- A dark, glossy accent that closes a slot in the front of a robotic mower's console surround.
- Slot: 144 mm wide, from z 185 to z 193 above the lawn, centred on the machine. Its edges taper 1.5° a side and open toward the front. Its corners are rounded to about 1.5 mm. The middle of its sill has a relief for a gate's vestige: 5 mm wide, 0.5 mm deep, and running 2 mm back from the surround's face.
- The surround's wall is about 3 mm thick there. It leans back about 20° and is gently bowed across its width.
- The strip goes in from the front. Nothing may hold it from behind once the surround is on the machine.
- It meets twigs, hose jets and sun.
- 20,000 needed a year.

It sits at the front, where branches strike, so I choose polycarbonate, tinted smoke-grey right through: a scratch then doesn't show a second colour. It must be a UV-stabilised grade, as plain polycarbonate yellows and turns brittle in the sun. Injection moulding gives the bowed, leaning face directly.

The edges follow the slot's taper with 0.09 mm of gap all round. The strip slides in easily, closes up to that gap and shows almost no seam. This takes a mould whose length is matched to moulded surrounds: polycarbonate shrinks by 0.5 to 0.7%, which leaves 0.29 mm open over 144 mm, and the two ends have only 0.18 mm of play.

Glue holds it, since there is no room for hooks in an 8 mm strip and no access from behind once the surround is on the machine. The taper alone doesn't stop the strip at its depth: it can slip 0.09 / tan 1.5° = 3.4 mm too deep before it jams, and its face would then lie more than 2 mm behind the surround's. So I have it glued in a fixture, while the surround is still off the machine. A polyethylene block, shaped to the inside of the surround's wall, closes the slot from behind; the strip is pushed in until its back meets the block all along, and is held there until the glue has set. Glue hardly sticks to polyethylene, so the block comes away and nothing stays behind the strip.

The face stands a little proud of the surround, less than 1 mm. A flush face would show every small error in depth as a step; a proud one reads as intended. The back ends level with the inside of the surround's wall. The mould opens forward and parts on the curved face, and the gate is in the middle of the lower edge, at the front, out of sight; the relief in the slot's sill clears its vestige.

The model, in CadQuery:

```python
"""Front strip."""

import math
import cadquery as cq

DRAFT = 1
DECK_Z, DECK_SLOPE = 220.5, 3.3  # the surround's top, over the axle; it falls toward the nose
SURROUND_FOOT = [(0, -308, 600), (74, -303, 6), (103, -226, 110), (104, -167, 25), (79, -114, 30), (77, 42, 30)]
SURROUND_TOP = [(0, -296, 600), (78, -291, 30), (100, -222, 100), (101, -167, 25), (77, -115, 30), (75, 40, 28)]
SURROUND_DEPTH, SURROUND_WALL = 32, 2.5
NAME_PLATE = [(46, -280, 2), (52, -263, 2)]
STRIP_HALF = 72
STRIP_Z = (185, 193)
STRIP_GAP = 0.09
STRIP_PROUD = 0.6
FRONT = cq.Location(cq.Plane.named("XZ"))
DECK = cq.Location((0, 0, DECK_Z), (1, 0, 0), DECK_SLOPE)


def lean(height, angle=DRAFT):
    return height * math.tan(math.radians(angle))


def both(points):
    """The left half of an outline, or the left ones of some places, and their mirror image."""
    return [*points, *((-p[0], *p[1:]) for p in reversed(points) if p[0])]


def oblong(x0, y0, x1, y1, radius=0):
    return [(x0, y0, radius), (x1, y0, radius), (x1, y1, radius), (x0, y1, radius)]


def bends(corners, grow):
    """Corners (x, y, radius), anticlockwise and moved outward by grow, each as its point, its radius and the ways in and out."""
    if sum(a[0] * b[1] - a[1] * b[0] for a, b in zip(corners, corners[1:] + corners[:1])) < 0:
        corners = corners[::-1]
    for before, here, after in zip(corners[-1:] + corners[:-1], corners, corners[1:] + corners[:1]):
        point = cq.Vector(*here[:2])
        come = (point - cq.Vector(*before[:2])).normalized()
        go = (cq.Vector(*after[:2]) - point).normalized()
        out = cq.Vector(come.y + go.y, -come.x - go.x) * (1 / (1 + come.dot(go)))
        yield point + out * grow, here[2] and max(here[2] + grow * math.copysign(1, come.cross(go).z), 0.3), come, go


def outline(corners, grow=0):
    """A closed wire through corners (x, y, radius), moved outward by grow."""
    turns = []
    for point, radius, come, go in bends(corners, grow):
        run = radius * math.tan(abs(math.atan2(come.cross(go).z, come.dot(go))) / 2)
        turns.append((point - come * run, come, point + go * run))
    edges = []
    for (start, way, end), following in zip(turns, turns[1:] + turns[:1]):
        if (end - start).Length > 1e-6:
            edges.append(cq.Edge.makeTangentArc(start, way, end))
        edges.append(cq.Edge.makeLine(end, following[0]))
    return cq.Wire.assembleEdges(edges)


def tiers(*levels, on=cq.Location()):
    """A solid with straight flanks through levels (corners, height, grow)."""
    wires = [outline(corners, grow).moved(on * cq.Location((0, 0, z))) for corners, z, grow in levels]
    return cq.Workplane(obj=cq.Solid.makeLoft(wires, True))


def block(corners, z0, z1, grow=0, draft=DRAFT, on=cq.Location()):
    """An outline drawn from z0 to z1, narrowing on the way by its draft."""
    return tiers((corners, z0, grow), (corners, z1, grow - lean(abs(z1 - z0), draft)), on=on)


def surround_body(grow):
    top = lambda back: both([(x, y + back * (y < NAME_PLATE[0][1]), r) for x, y, r in SURROUND_TOP])
    return tiers((both(SURROUND_FOOT), -SURROUND_DEPTH + grow, grow), (top(0), -5 + grow / 2, grow),
                 (top(1.5), -1.6 + grow * 0.8, grow - 0.8), (top(4), grow, grow - 3), on=DECK)


def strip_window(grow=0):
    return block(oblong(-STRIP_HALF, STRIP_Z[0], STRIP_HALF, STRIP_Z[1], 1.5), 325, 278, grow + 0.8, 1.5, FRONT)


result = (
    strip_window(-STRIP_GAP)
    .intersect(surround_body(STRIP_PROUD))
    .cut(surround_body(-SURROUND_WALL))  # the back is level with the wall's inside, where the gluing fixture's block stops it
)
```
